Two of these parts join the side cases of a twin-wheel unit, and the unit's load enters each through a pivot pin. Take the pin's axis as the datum.

The side cases bear on its ends, 248 mm apart. They come with M20 bolts inside 25 mm shear sleeves, at 112 mm above and below the axis; the sleeves reach 12 mm into your part. The pin is 80 mm and its head is held by two M8 screws, 51 mm to each side. A cable mast needs M8 at 85 and 125 above. An earthing strap needs M6 at 16 to each side, 125 below. Two leads pass at 48 to each side, 110 above.

The pin brings 127.5 kN down, 201 kN at relief pressure. It takes this load in a bush, whose middle lies 25 mm beyond your part's inner face. The wheels push back 325 mm to each side. Half of the parts also carry a permanent steel swivel stop on top. Annual need: 160.

The part is a short, deep beam with the pin at its middle. At relief pressure each wheel side pushes up with 100 kN at 325 mm, which gives 33 kN m. I make it 290 mm high and 58 mm thick. Less the 80 mm bore, its modulus is 796,000 mm³ and the stress is 41 MPa.

The end joints ask for the thickness. A 25 mm sleeve seat in a 58 mm edge leaves 16.5 mm on each side. The seats are 13 mm deep, with M20 thread behind them to 44 mm. The pin's mean bearing pressure in the bore is 127,500 / (80 x 58) = 27 MPa. But its load acts 25 mm beyond the inner face, 54 mm from the bore's middle, and this adds 6 x 127,500 x 54 / (80 x 58²) = 154 MPa at the inner edge. That makes 181 MPa there, and 285 MPa at relief pressure; S355 of this thickness yields at 335 MPa.

S355 is strong enough and takes the welded stop. The block is sawn from plate and milled, with both faces machined because they set the end float of the pivot. The M8 holes are 18 mm deep and the M6 holes 14 mm, all blind. The lead holes are 20 mm and go through.

The model, in CadQuery:

```python
"""Cross member.

The pin's axis is z, with the inner face on z = 0, and y points up. The heights of the mast's and the strap's screws
and of the lead holes are given from the floor, where the pin lies at AXLE_Z.
"""

import cadquery as cq

COARSE = {3: 0.5, 4: 0.7, 5: 0.8, 6: 1, 8: 1.25, 10: 1.5, 12: 1.75, 16: 2, 20: 2.5, 36: 4}  # ISO 261 pitches

WHEEL_D = 450
AXLE_Z = WHEEL_D / 2
YOKE_X = 124
YOKE_H = 290
CROSS_T = 58  # faced on both sides
YOKE_BOLT_Z = 112
SLEEVE_D = 25
SLEEVE_DEPTH = 13
PIN_D = 80
PIN_PCD = 102
MAST_SCREW_ZS = (310, 350)
LEAD_HOLE = (48, 335)  # x, z
STRAP_SCREWS = [(-16, 100), (16, 100)]
CROSS_STRAP_SCREWS = [(x, z - AXLE_Z) for x, z in STRAP_SCREWS]
CROSS_PIN_SCREWS = [(PIN_PCD / 2, 0), (-PIN_PCD / 2, 0)] + [(0, z - AXLE_Z) for z in MAST_SCREW_ZS]
CROSS_LEAD_HOLES = [(s * LEAD_HOLE[0], LEAD_HOLE[1] - AXLE_Z) for s in (-1, 1)]
CROSS_BOLTS = [(-YOKE_BOLT_Z, 0), (YOKE_BOLT_Z, 0)]


def spots_on(body, face, spots):
    """Points on a face, from the middle of the piece."""
    return body.faces(face).workplane(origin=(0, 0, CROSS_T / 2)).pushPoints(spots)


def tap(body, face, spots, d, depth, head=None):
    """Tapped holes with their deeper drilled cores. head: counterbore (diameter, depth)."""
    pitch = COARSE[d]
    core = round(d - pitch + 0.001, 1)
    body = spots_on(body, face, spots).hole(core, depth + 3 * pitch)
    if head:
        return spots_on(body, face, spots).cboreHole(d, head[0], head[1], depth)
    return spots_on(body, face, spots).hole(d, depth)


member = (
    cq.Workplane("XY")
    .rect(2 * YOKE_X, YOKE_H)
    .extrude(CROSS_T)
    .faces(">Z")
    .workplane(origin=(0, 0, 0))
    .hole(PIN_D)
)
member = tap(member, ">Z", CROSS_PIN_SCREWS, 8, 18)
member = tap(member, ">Z", CROSS_STRAP_SCREWS, 6, 14)
member = spots_on(member, ">Z", CROSS_LEAD_HOLES).hole(20)
for end in (">X", "<X"):
    member = tap(member, end, CROSS_BOLTS, 20, 44, head=(SLEEVE_D, SLEEVE_DEPTH))

result = member
```
